Each of a pool robot's two motors sits inside a plastic box, and its shaft leaves into the water. Design one part for both that closes the opening, carries the shaft seals and cools the motor: 40,000 a year.

From the motor's face outward: the face has four M4 threads on a 35 mm circle and a pilot, 12 mm across and 2.5 mm high. The box wall ends at 3.8 mm. It has a square window, 32.7 mm wide, its corners rounded to a radius of 3.95 mm, with a flat seat 54 mm across round it. The 8 mm shaft needs two lip seals, 16 mm outside and 7 mm long each. On one motor a plate rests on this part's end at 18.6 mm and centres on it; on the other an impeller turns from 20 mm on.

The pump motor loses 28 W. The water is chlorinated and reaches 35 °C, and the box's plastic can't carry the heat away.

28 W has to pass from a sealed motor into the water, so this part is aluminium and touches the motor's face directly. A 32.4 mm square reaches through the window for that, and also stops the flange from turning. About 30 cm² stand in the water. Of a rise of 12 K, the 0.07 mm of powder on them takes 28 x 0.00007 / (0.25 x 0.003) = 2.6 K. The other 9.4 K need 28 / (0.003 x 9.4) = 990 W/m²K, which moving water should give; it is to be tested.

A 53 mm disc, 3 mm thick, lies over the seat. Its groove, 1.5 mm deep, squeezes a 45 x 2 mm O-ring by 25 %. The four screw holes lie inside that ring and lead from the water to the motor's face, so the M4 screws must be self-sealing ones, with an O-ring under the head.

The nose, 21.8 mm across at its root, ends at 18.6 mm. Its 16 mm bore is 14.8 mm deep and holds both seals with grease between them.

Die casting in A380 gives this shape at 40,000 a year, with 1.5° of draft. Pilot and seal bore are then machined in one chucking, so the seals run true to the shaft. Powder coating protects the metal from the chlorine. The square's end face and both bores are masked: 0.07 mm of powder between flange and motor would add about 9 K, and in the bores it would spoil the fits. The seals fill 14 mm of their bore; its last 0.8 mm is bare in the water and is lacquered once they are in.

The disc's underside stays coated. As drawn it lies on the seat at 3.8 mm, so its powder would hold the square 0.07 mm off the motor. Underside and groove must move 0.1 mm outward; the O-ring is then squeezed by 23.5 %.

The part in OpenSCAD (millimetres):

```openscad
// Motor flange. A motor bolts to it metal to metal, with heat paste, through a window of the box. It carries the two shaft seals, and
// passes the pump's 28 W to the water at about 12 K.

$fn = 96;
eps = 0.01;

MOTOR_PILOT = 12;
MOTOR_PCD = 35;
SEAL_D = 16;

// motor flange; heights from the motor's face
KEY_W = 32.4;
KEY_R = 3.8;
KEY_H = 3.8;
DISC_D = 53;
DISC_H = 6.8;
NOSE_D = 21.8;
NOSE_H = 18.6;
CAST_DRAFT = 1.5;
NOSE_FILLET = 1;
SCREW_D = 4.7;
LEAD_IN = 0.5;

// O-ring 45 x 2, squeezed 25 %
FLANGE_RING = 45;
FLANGE_CORD = 2;
FLANGE_GROOVE = [2.7, 1.5];

// How far a cast wall leans over a height.
function lean(h) = h * tan(CAST_DRAFT);

// The motor flange's square, from the motor's face outward.
module flange_key() {
    c = KEY_W / 2 - KEY_R;
    hull()
        for (x = [-c, c], y = [-c, c])
            translate([x, y, 0])
                cylinder(h = KEY_H + eps, r1 = KEY_R - lean(KEY_H), r2 = KEY_R + lean(eps));
}

// The disc and the nose, with the fillet between them.
module disc_and_nose() {
    fillet_x = NOSE_D / 2 + NOSE_FILLET * (1 - sin(CAST_DRAFT)) / cos(CAST_DRAFT);
    fillet_z = DISC_H + NOSE_FILLET;
    steps = 16;
    rotate_extrude()
        polygon(concat(
            [[0, KEY_H], [DISC_D / 2, KEY_H], [DISC_D / 2 - lean(DISC_H - KEY_H), DISC_H]],
            [for (i = [0:steps])
                let (a = 270 - i * (90 - CAST_DRAFT) / steps)
                [fillet_x + NOSE_FILLET * cos(a), fillet_z + NOSE_FILLET * sin(a)]],
            [[NOSE_D / 2 - lean(NOSE_H - DISC_H), NOSE_H], [0, NOSE_H]]
        ));
}

module ring_groove() {
    mean = (FLANGE_RING + FLANGE_CORD) / 2;
    wide = FLANGE_GROOVE[0];
    deep = FLANGE_GROOVE[1];
    rotate_extrude()
        polygon([
            [mean - wide / 2 - 0.05, KEY_H - eps],
            [mean + wide / 2 + 0.05, KEY_H - eps],
            [mean + wide / 2 + 0.05, KEY_H],
            [mean + wide / 2 - 0.05, KEY_H + deep],
            [mean - wide / 2 + 0.05, KEY_H + deep],
            [mean - wide / 2 - 0.05, KEY_H]
        ]);
}

module shaft_bore() {
    translate([0, 0, -eps])
        cylinder(h = KEY_H + 2 * eps, d = MOTOR_PILOT + 0.05);
    translate([0, 0, KEY_H])
        cylinder(h = NOSE_H - KEY_H + eps, d = SEAL_D);
    // The chamfer at the bore's mouth.
    translate([0, 0, NOSE_H - LEAD_IN - 0.3])
        cylinder(h = LEAD_IN + 0.3 + eps, r1 = SEAL_D / 2 - 0.3, r2 = SEAL_D / 2 + LEAD_IN + eps);
}

module motor_holes() {
    for (k = [0:3])
        rotate([0, 0, 45 + 90 * k])
            translate([MOTOR_PCD / 2, 0, -eps])
                cylinder(h = DISC_H + 2 * eps, r1 = SCREW_D / 2 + lean(eps), r2 = SCREW_D / 2 - lean(DISC_H + eps));
}

difference() {
    union() {
        flange_key();
        disc_and_nose();
    }
    ring_groove();
    shaft_bore();
    motor_holes();
}
```
